A small quadcopter stands on four of these, and each also holds one motor upright in the end of an arm. Take the floor as z 0. The arm is a plate from z 19.5 to 21 mm with a 10.5 mm hole, a 16.4 mm round land about it, and a notch of 1.3 mm radius on the hole's edge, on the side toward the craft's centre. The motor can is 8.5 mm in diameter and 20 mm long, its lower end at z 9.5. Two leads leave that end 2.4 mm off the axis and must turn toward the arm; their plug, about 3.2 x 1.6 mm, has to pass when a motor is changed by hand. Landing pushes up with 47 N; the rotor adds 0.3 N of lift and 1.5 mN m. Yearly need: 20,000, for dry halls.

Gripping, cushioning and fitting without screws all point to one rubber piece. EPDM of about 70 Shore A is transfer moulded, and 20,000 a year carry the mould.

The bore is 8.1 mm, so the can stretches it by 5% and is held over about 15 mm of its length. A conical collar, 16.4 mm at its base, lies on the arm. Below the arm a 12.5 mm bead snaps through the hole; its tapered underside eases it in, and the motor then fills the bore so that it can't easily fold back. The landing force on its shoulder is 47 N / 34 mm² = 1.4 MPa, to be tested.

The can stands on a ledge over a well 1.6 mm deep, where the leads turn freely. A slit, 2.4 mm wide at its top and wider below, lets the plug out. It stops under the bead, which stays a whole ring. A key in the arm's notch keeps the slit facing the arm. A 6 mm stub is the foot.

The model, in CadQuery:

```python
"""Motor holder."""

import math

import cadquery as cq

PLATE = 1.5
DECK_Z = 19.5
DECK_TOP = DECK_Z + PLATE
EYE_D, EYE_BORE = 16.4, 10.5
EYE_KEY_R, KEY_PLAY = 1.3, 0.1  # a notch toward the arm clocks the holder
MOTOR_Z = 9.5
LEAD_R = 2.4
COLLAR_RIM, COLLAR_H, COLLAR_TOP_D = 1.8, 4, 10.2
CUP_BOTTOM, CUP_EDGE_R = 7.6, 1.4
FOOT_D, FOOT_EDGE_R, FOOT_ROOT_R = 6, 2, 0.8
HOLDER_BORE, BORE_LEAD = 8.1, 0.4  # the can stretches it by 5%
BEAD_D, BEAD_RIM, BEAD_H = 12.5, 0.9, 2.4
FOOT_BORE, FOOT_FLOOR = 2.6, 2.5
WELL_D, WELL_DEPTH = 6.8, 1.6  # the can stands on a ledge, with its leads free in this well
SLIT_W, SLIT_DRAFT = 2.4, 3.5  # the motor's plug drops out through this slit, and the leads climb in it to the arm


def rounded(corners):
    """A face through corners (x, y, radius)."""
    points = [c[:2] for c in corners]
    face = cq.Sketch().polygon(points + points[:1])
    for x, y, r in corners:
        if r:
            face = face.reset().vertices(cq.selectors.NearestToPointSelector((x, y, 0))).fillet(r)
    return face.reset()


def turned(corners):
    """A solid of revolution from corners (radius, height, fillet) about Z."""
    return cq.Workplane("XZ").placeSketch(rounded(corners)).revolve(360, (0, 0, 0), (0, 1, 0))


def holder_outside():
    eye, cup, foot = EYE_D / 2, EYE_BORE / 2, FOOT_D / 2
    return [
        (0, 0, 0), (foot, 0, FOOT_EDGE_R), (foot, CUP_BOTTOM, FOOT_ROOT_R), (cup, CUP_BOTTOM, CUP_EDGE_R),
        (cup, DECK_Z - BEAD_H, 0), (BEAD_D / 2, DECK_Z - BEAD_RIM, 0), (BEAD_D / 2, DECK_Z, 0), (cup, DECK_Z, 0), (cup, DECK_TOP, 0),
        (eye, DECK_TOP, 0), (eye, DECK_TOP + COLLAR_RIM, 2), (COLLAR_TOP_D / 2, DECK_TOP + COLLAR_H, 0.8),
    ]


def holder_inside():
    top, bore, well, foot = DECK_TOP + COLLAR_H, HOLDER_BORE / 2, WELL_D / 2, FOOT_BORE / 2
    return [
        (bore + BORE_LEAD, top, 0), (bore, top - BORE_LEAD, 0), (bore, MOTOR_Z, 0), (well, MOTOR_Z, 0),
        (LEAD_R, MOTOR_Z - 0.7 * WELL_DEPTH, 1), (foot, MOTOR_Z - WELL_DEPTH, 0), (foot, FOOT_FLOOR, 0.8), (0, FOOT_FLOOR, 0),
    ]


def holder_slit():
    """It widens downward, and opens the well's floor down to the top of the foot."""
    height = DECK_Z - BEAD_H - CUP_BOTTOM
    spread = 2 * height * math.tan(math.radians(SLIT_DRAFT))
    return (
        cq.Workplane("XY", origin=(-EYE_D / 4, 0, DECK_Z - BEAD_H))
        .rect(EYE_D / 2, SLIT_W)
        .workplane(offset=-height)
        .rect(EYE_D / 2 + spread, SLIT_W + spread)
        .loft()
    )


key = (
    cq.Sketch()
    .push([(-EYE_BORE / 2, 0)])
    .circle(EYE_KEY_R - KEY_PLAY)
    .reset()
    .circle(HOLDER_BORE / 2 + BORE_LEAD, mode="s")
)

result = (
    turned(holder_outside() + holder_inside())
    .union(cq.Workplane("XY", origin=(0, 0, DECK_Z)).placeSketch(key).extrude(PLATE))
    .cut(holder_slit())
)
```
